In a folding chair, two slotted pine legs slide along a bar that spans between two pine uprights and is also the stop that holds the chair open. From the bar's middle, the legs are centred 130.3 mm to each side and the uprights' inner faces lie at 166.7 mm; the uprights can be bored 18 mm deep, 0.2 mm over the bar's diameter for epoxy, and the slots are cut 0.8 mm over it. Each leg presses on the bar with up to 870 N, both in the same direction, indoors; 20,000 chairs are built a year.

The bar bends between legs and uprights, so strength sets its diameter. With the supports taken at the middle of the holes, the lever is 44.8 mm and the moment 870 × 44.8 = 39 Nm. Cold-drawn C45 of this size yields at about 565 MPa. A 9 mm bar would see 545 MPa, with almost no margin, and a 10 mm one 397, so I take 10 mm stock.

The holes' bottoms are 369.4 mm apart. A length of 368 mm leaves 0.7 mm at each end, so the uprights close on their boards and not on the bar. It enters each hole by 17.3 mm, of which 16.8 mm bears, at a mean of 870/(10 × 16.8) = 5.2 MPa on the pine.

The bar is sawn, faced and given 0.5 mm chamfers, which lead it through the slots and into the holes. It is blackened against rust; the ends are degreased before gluing.

The part in CadQuery (millimetres):

```python
"""Cross rod."""

import cadquery as cq

ROD_D = 10
ROD_L, ROD_CHAMFER = 368, 0.5

result = (
    cq.Workplane("XY")
    .circle(ROD_D / 2)
    .extrude(ROD_L / 2, both=True)
    .faces("<Z or >Z")
    .edges()
    .chamfer(ROD_CHAMFER)
)
```
